This cover closes the front of a low indoor truck below its laser scanner's line of sight. Sizes are in mm; x is from the centreline, y ahead of a datum line, z above the floor.

1. Outer face, flush with the cover above: sides at x = ±345; corners at (±345, 305) and (±196, 503), each with radius 25; between the latter a bow of radius 385, reaching y = 556.
2. It starts at y = 275, where side covers begin.
3. The base plate lies at z = 45 to 50, its edge 2 inside that outer face.
4. The upper cover, 1.5 mm steel, meets it at z = 187, from y = 275 to 42 past each side corner.
5. The scanner's window is at (0, 482), z = 148 to 176, and must see at least 190°.
6. Four steel brackets, 24 wide and 35 high, stand on the base plate behind the flat cheeks.
7. Knocks from feet and cages; painted.

Quantity: 100 a year.

The wall is upright everywhere, so it unrolls into one flat strip. I cut it by laser from 1.5 mm DC01, the gauge of the cover above, then roll the bow and bend the four corners in a press brake, as their arcs of 10 and 16 mm are too short for the rolls. A hundred a year don't pay for a press tool.

The top edge does the real work. Across the front it is level at z = 136, which is 12 mm under the scanner's window. Along each cheek it climbs in a curve, and near the side corner it reaches the upper cover at z = 187. A level line from the window's lower rim passes over it up to 13° behind square on each side. That makes about 206° of view, where 190° are asked.

The two short lengths at z = 187 are where the covers are welded together. The brackets are welded inside the cheeks.

The lower edge is at z = 45.5, so the wall hides nearly all of the base plate's edge, with a gap of 0.5 mm to it.

The model, in build123d:

```python
"""Lower nose. The truck's front points to -y here, so the brief's y = 275 is -275."""

from functools import cache
from math import cos, radians, sin, tan
from build123d import *

LEFT, RIGHT = SIDES = (-1, 1)


def both(*spots):
    """The spots of the right side, and before them those of the left."""
    return [(s * x, y) for s in SIDES for x, y in spots]


SKIN = 1.5
SHEET = 2
HALF_W, CORNER_Y, REAR_Y, CORNER_R = 345, -305, 405, 25
CHEEK_ANGLE, CHEEK_L = 53, 248
NOSE_ANGLE, NOSE_R = 29, 385
REAR_CUT = (60, 100)
DECK_Z, SLOPE, SLOPE_Y = 330, 20, -330
UNDER_DECK = DECK_Z - SHEET
BASE_Z = 45
SEAM = 0.5
SKIRT_Z, WALL_TOP = BASE_Z + SEAM, UNDER_DECK - SEAM
FRONT_SEAM_Y = -275
SLOT_Z, SLOT_TIP = (136, 172), (42, 187)  # the tip: along the cheek, height
SLOT_SAG = (150, 176)  # heights of its edges half way along the cheek
SLITS = [(108, 250, 56), (142, 242, 44), (168, 233, 32)]  # along the cheek, height, length
SLIT_W, SLIT_ANGLE = 7, -50
LIGHT_AT = (135, 245)
LIGHT_STUDS = 118


def moved(spots, by):
    return [(x + by[0], y + by[1]) for x, y in spots]


def outline(corners, plane=Plane.XY):
    """A polygon; a third number rounds that corner."""
    with BuildSketch(plane) as sketch:
        Polygon(*[c[:2] for c in corners], align=None)
        for corner in corners:
            if len(corner) > 2:
                fillet(sketch.vertices().sort_by_distance(corner[:2])[0], corner[2])
    return sketch.sketch


def block(x, y, z, mode=Mode.ADD):
    """A box between two values on each axis."""
    with Locations((min(x), min(y), min(z))):
        Box(abs(x[1] - x[0]), abs(y[1] - y[0]), abs(z[1] - z[0]), align=Align.MIN, mode=mode)


@cache
def plan(inset=0):
    """The body seen from above."""
    cheek_x = HALF_W - CHEEK_L * cos(radians(CHEEK_ANGLE))
    cheek_y = CORNER_Y - CHEEK_L * sin(radians(CHEEK_ANGLE))
    right = [(cheek_x, cheek_y), (HALF_W, CORNER_Y), (HALF_W, REAR_Y - REAR_CUT[1]), (HALF_W - REAR_CUT[0], REAR_Y)]
    apex = (0, cheek_y - cheek_x * tan(radians(NOSE_ANGLE)), NOSE_R)
    with BuildSketch() as sketch:
        add(outline([apex, *[(x, y, CORNER_R) for x, y in right], *[(-x, y, CORNER_R) for x, y in right[::-1]]]))
        if inset:
            offset(amount=-inset)
    return sketch.sketch


def side_view():
    """The room under the truck's level top and the slope before it, seen from the side."""
    knee = SLOPE_Y + (SHEET / cos(radians(SLOPE)) - SHEET - SEAM) / tan(radians(SLOPE))
    return outline([(knee - 300, 0), (REAR_Y + 50, 0), (REAR_Y + 50, WALL_TOP), (knee, WALL_TOP), (knee - 300, WALL_TOP - 300 * tan(radians(SLOPE)))], Plane.YZ)


def cheek(s):
    """A cheek's outer face: z points out, and x runs to the right as seen from outside."""
    a = radians(CHEEK_ANGLE)
    return Plane((s * HALF_W, CORNER_Y, 0), x_dir=(cos(a), s * sin(a), 0), z_dir=(s * sin(a), -cos(a), 0))


@cache
def nose():
    """The wall round the front, with the scanner's slot and the slits of the lights."""
    tip, root = SLOT_TIP, CHEEK_L - 16
    middle = (tip[0] + root) / 2
    with BuildPart() as body:
        extrude(plan(), DECK_Z)
        extrude(side_view(), 2 * HALF_W, both=True, mode=Mode.INTERSECT)
        block((-2 * HALF_W, 2 * HALF_W), (-700, FRONT_SEAM_Y), (SKIRT_Z, DECK_Z), Mode.INTERSECT)
    with BuildPart() as part:
        add(Solid.thicken(Shell([f for f in body.faces() if abs(f.normal_at().Z) < 0.1 and f.normal_at().Y < 0.1]), -SKIN))
        reach = cheek(RIGHT).from_local_coords((-root - 5, 0, 0)).X
        block((-reach, reach), (-700, CORNER_Y), SLOT_Z, Mode.SUBTRACT)
        for s in SIDES:
            with BuildSketch(cheek(s)):
                with BuildLine():
                    Polyline((-s * root, SLOT_Z[0]), (-s * CHEEK_L, SLOT_Z[0]), (-s * CHEEK_L, SLOT_Z[1]), (-s * root, SLOT_Z[1]))
                    ThreePointArc((-s * root, SLOT_Z[1]), (-s * middle, SLOT_SAG[1]), (-s * tip[0], tip[1] + 1.5))
                    Line((-s * tip[0], tip[1] + 1.5), (-s * tip[0], tip[1] - 1.5))
                    ThreePointArc((-s * tip[0], tip[1] - 1.5), (-s * middle, SLOT_SAG[0]), (-s * root, SLOT_Z[0]))
                make_face()
                for along, z, length in SLITS:
                    with Locations((-s * along, z)):
                        SlotOverall(length, SLIT_W, rotation=-s * SLIT_ANGLE)
                with Locations(*moved(both((LIGHT_STUDS / 2, 0)), (-s * LIGHT_AT[0], LIGHT_AT[1]))):
                    Circle(1.5)
            extrude(amount=-4 * SKIN, mode=Mode.SUBTRACT)
    return part.part


@cache
def make_lower_nose():
    with BuildPart() as below:
        add(nose())
        split(bisect_by=Plane.XY.offset(SLOT_TIP[1]), keep=Keep.BOTTOM)
    with BuildPart() as part:
        add(below.solids().sort_by(Axis.Z)[0])
    return part.part


result = make_lower_nose()
```
